- Outer shell of an aircraft intake's ice and grit separator. It closes against a flat wall.
- Datum: wall z = 0, outboard positive; x aft; y up from the thrust line.
- Inlet duct ends at x = −20: y 112 to −370, 152 deep. Its inner face slopes at the top from (y, z) = (110, 70) to (72, 150); inner corner radii 40 and 62 above, 75 below.
- Outlet frame starts at x = 482 on the wall and leans 22° forward going outboard. A flat vane shuts it.
- Two upright 12 mm vane shafts at (x, z) = (15, 22) and (460, 22). Bearings sit outside roof and floor, each on two M5 screws: (33, 40), (46, 53); (434, 22), (416, 22).
- Airfoil, M5 in roof and floor: (224, 37), (246, 27).
- Vane stop, M6 in floor: (359, 66).
- Wall bolts M5: x = 175, 280, 385 at y = 125.
- Wall rivets 4 mm: x = −5, 85 at y = 126; x = 90, 162, 234, 306, 378 at y = −384.
- Cowl: stay within z = 200; toward roof and floor it curves in, to about z = 155 at the front.
- Ram air 5 kPa; rain; sits 3.5° nose down.
- 100 a year.

The shell changes from a rounded duct to an outlet with much tighter corners, with vane shafts through roof and floor. I press it in one piece from 2 mm aluminium 5052-H32, which forms and welds well. A folded and welded box would put seams in the air stream.

The depth grows from 152 mm towards 186 at the outlet, within the cowl's 200. The corner radii shrink from 62 and 75 mm to about 18 and 20 at the slanted edge, because a flat vane can't shut a well-rounded opening. The rear edge is trimmed at 22° to meet the frame. The outboard side stops 2 mm short from y = −355 to 63, to clear the bend of the frame's flange, which laps it from y = −354 to 62. Elsewhere such a slit would be too wide to weld well in 2 mm sheet, so there the edge runs on to the frame.

Flanges 22 mm wide, bent to a 4 mm inner radius, lie against the wall and take its bolts and rivets.

Holes are pierced after forming, so the press can't pull them out of place. Those for the shafts are 17 mm: the bearings outside guide the shafts, and the sheet must not touch them. Each bearing has 0.5 mm of play at its two screws, which stand 26 and 44 mm to one side of the shaft, so it may swing 0.5 × (26 + 44) / 18 = 1.9 mm there. With the shaft's 0.15 mm in its 12.3 mm bore that makes 2.1 mm, against a gap of 2.5 mm; a 13 mm hole would leave only 0.5 mm. The bearings, 24 mm wide, still cover the holes. Beside the aft shaft this leaves 2.5 mm of sheet up to the frame. The frame's weld stops 15 mm either side of that shaft, so that it neither melts this strip nor lifts the bearing, which reaches 1 mm over the seam.

The floor is lowest at the front, so a 6.5 mm drain lies there, just behind the duct's joint.

The part in FreeCAD (millimetres):

```python
"""Separator housing."""

import FreeCAD as App
import Part
from FreeCAD import Vector
from math import asin, cos, radians, sin, tan

DUCT_T = 2
RIVET_HOLE = 4.1
SCREW_HOLE = 5.5
THROAT_BOLTS = (175, 280, 385)
DRAIN_D, DRAIN_BACK, DRAIN_OUT = 6.5, 10, 55  # rain leaves by a hole in the floor, just behind the joint's seal
SEP_TOP, SEP_FLOOR, HAT, HAT_R, CROWN = 112, -370, 22, 4, 70
JOINT_X = -20
JOINT_GAP = 0.2
JOINT_SEAL_W = 18
JOINT_SECTION = (SEP_TOP, SEP_FLOOR, 152, 72, 62, 75)
OUTLET_SECTION = (SEP_TOP, SEP_FLOOR, 186, 78, 10, 10)
OUTLET_X = 482
OUTLET_ANGLE = 22
FRAME_LAP = (SEP_FLOOR + 16, OUTLET_SECTION[3] - 16)  # the frame's flange laps the outboard side between these heights
AIRFOIL_X = 235
AIRFOIL_Z = 32
AIRFOIL_SCREWS = 24
VANE_L = 160
VANE_T = 3
VANE_SWING = 45
VANE_BACK = 11
SHAFT_D = 12
SHAFT_HOLE = SHAFT_D + 5  # clears the shaft even when its bearing swings on its screws
SHAFT_FLAT = 4
SHAFT_Z = 22
PIVOT_SCREWS = (26, 44)
HOLE_DEEP = 12


def rounded_line(points):
    """Edges through points that alternate between straight runs and three-point arcs."""
    edges = []
    for i in range(1, len(points) - 1, 3):
        edges.append(Part.LineSegment(points[i - 1], points[i]).toShape())
        edges.append(Part.Arc(points[i], points[i + 1], points[i + 2]).toShape())
    edges.append(Part.LineSegment(points[-2], points[-1]).toShape())
    return edges


def bent(x, points, radii, t):
    """Section of a sheet that lies to the left of a line with rounded corners."""
    points = [Vector(x, y, z) for y, z in points]
    near, far = [points[0]], [points[0] + Vector(0, 0, t)]
    for a, p, b, r in zip(points, points[1:], points[2:], radii):
        u, v = (a - p).normalize(), (b - p).normalize()
        half = u.getAngle(v) / 2
        middle = (u + v).normalize()
        center = p + middle * (r / sin(half))
        arc = [p + u * (r / tan(half)), center - middle * r, p + v * (r / tan(half))]
        left_turn = v.cross(u).x > 0
        scale = (r - t if left_turn else r + t) / r
        near += arc
        far += [center + (q - center) * scale for q in arc]
    near.append(points[-1])
    far.append(points[-1] + Vector(0, 0, t))
    far.reverse()

    return Part.Wire(
        rounded_line(near)
        + [Part.LineSegment(near[-1], far[0]).toShape()]
        + rounded_line(far)
        + [Part.LineSegment(far[-1], near[0]).toShape()]
    )


def hat_line(section):
    """Corners (y, z) and radii of a shell's inner face, from its lower flange to its upper one."""
    top, floor, wide, shoulder, upper_r, lower_r = section
    top, floor, wide = top - DUCT_T, floor + DUCT_T, wide - DUCT_T
    points = [
        (floor - DUCT_T - HAT, 0),
        (floor, 0),
        (floor, wide),
        (shoulder, wide),
        (top, CROWN),
        (top, 0),
        (top + DUCT_T + HAT, 0),
    ]
    return points, [HAT_R + DUCT_T, lower_r, upper_r, 40, HAT_R + DUCT_T]


def hat(section, x):
    points, radii = hat_line(section)
    return bent(x, points, radii, DUCT_T)


def flange_holes(places, d):
    return [Part.makeCylinder(d / 2, HOLE_DEEP, Vector(x, y, -HOLE_DEEP / 2)) for x, y in places]


def holes_down(places, d, top, deep):
    """Holes at (x, z) that run from the height y = top towards -y."""
    return [
        Part.makeCylinder(d / 2, deep, Vector(x, z, -top)).rotated(Vector(0, 0, 0), Vector(1, 0, 0), 90)
        for x, z in places
    ]


def floor_holes(places, d):
    """Holes at (x, z) through the floor wall."""
    return holes_down(places, d, SEP_FLOOR + HOLE_DEEP / 2, HOLE_DEEP)


def wall_holes(places, d):
    """Holes at (x, z) through both the top and the floor wall."""
    return holes_down(places, d, SEP_TOP + HOLE_DEEP / 2, SEP_H + HOLE_DEEP)


HOUSING_ENDS = (JOINT_SECTION, JOINT_X + JOINT_GAP / 2), (OUTLET_SECTION, OUTLET_X)
housing_rivets = [(x, SEP_TOP + HAT - 8) for x in (-5, 85)] + [(x, SEP_FLOOR - HAT + 8) for x in range(90, 400, 72)]
upper_bolts = [(x, SEP_TOP + HAT - 9) for x in THROAT_BOLTS]
VANE_TOE = asin((VANE_BACK - SHAFT_FLAT - VANE_T) / VANE_L)
AFT_PIVOT = OUTLET_X - (SHAFT_Z + DUCT_T) * tan(radians(OUTLET_ANGLE)) - VANE_BACK / cos(radians(OUTLET_ANGLE))
pivots = [(x, SHAFT_Z) for x in (JOINT_X + 35, AFT_PIVOT)]
SEP_H = SEP_TOP - SEP_FLOOR
pivot_screws = [
    (x + r * cos(radians(a)), z + r * sin(radians(a)))
    for (x, z), a in zip(pivots, (45, 180))
    for r in PIVOT_SCREWS
]
stop_angle = radians(90 + OUTLET_ANGLE + VANE_SWING) - VANE_TOE
stop_x, stop_z = VANE_L - 50, 6 - SHAFT_FLAT
vane_stop = (
    AFT_PIVOT + stop_x * cos(stop_angle) - stop_z * sin(stop_angle),
    SHAFT_Z + stop_x * sin(stop_angle) + stop_z * cos(stop_angle),
)
airfoil_screws = [
    (AIRFOIL_X + r * cos(radians(25)), AIRFOIL_Z - r * sin(radians(25)))
    for r in (-AIRFOIL_SCREWS / 2, AIRFOIL_SCREWS / 2)
]
housing_drain = (JOINT_X + JOINT_SEAL_W / 2 + DRAIN_BACK, DRAIN_OUT)

shell = Part.makeLoft([hat(*end) for end in HOUSING_ENDS], True, True)

# slanted outlet end: it meets the frame, but stands back from the bend of the frame's flange
outlet = App.Placement(Vector(OUTLET_X, 0, -DUCT_T), App.Rotation(Vector(0, 1, 0), -OUTLET_ANGLE))
beyond_outlet = Part.makeBox(100, 1200, 1200, Vector(0, -600, -600))
beyond_outlet.Placement = outlet
flange_bend = Part.makeBox(
    100,
    FRAME_LAP[1] - FRAME_LAP[0] + 2,  # 1 mm past each end of the flange
    1200,
    Vector(-DUCT_T, FRAME_LAP[0] - 1, -600),
)
flange_bend.Placement = outlet

result = (
    shell.cut(beyond_outlet)
    .cut(flange_bend)
    .cut(flange_holes(housing_rivets, RIVET_HOLE))
    .cut(flange_holes(upper_bolts, SCREW_HOLE))
    .cut(wall_holes(pivot_screws + airfoil_screws, SCREW_HOLE))
    .cut(wall_holes(pivots, SHAFT_HOLE))
    .cut(floor_holes([vane_stop], 6.6))
    .cut(floor_holes([housing_drain], DRAIN_D))
)
Part.show(result)
```
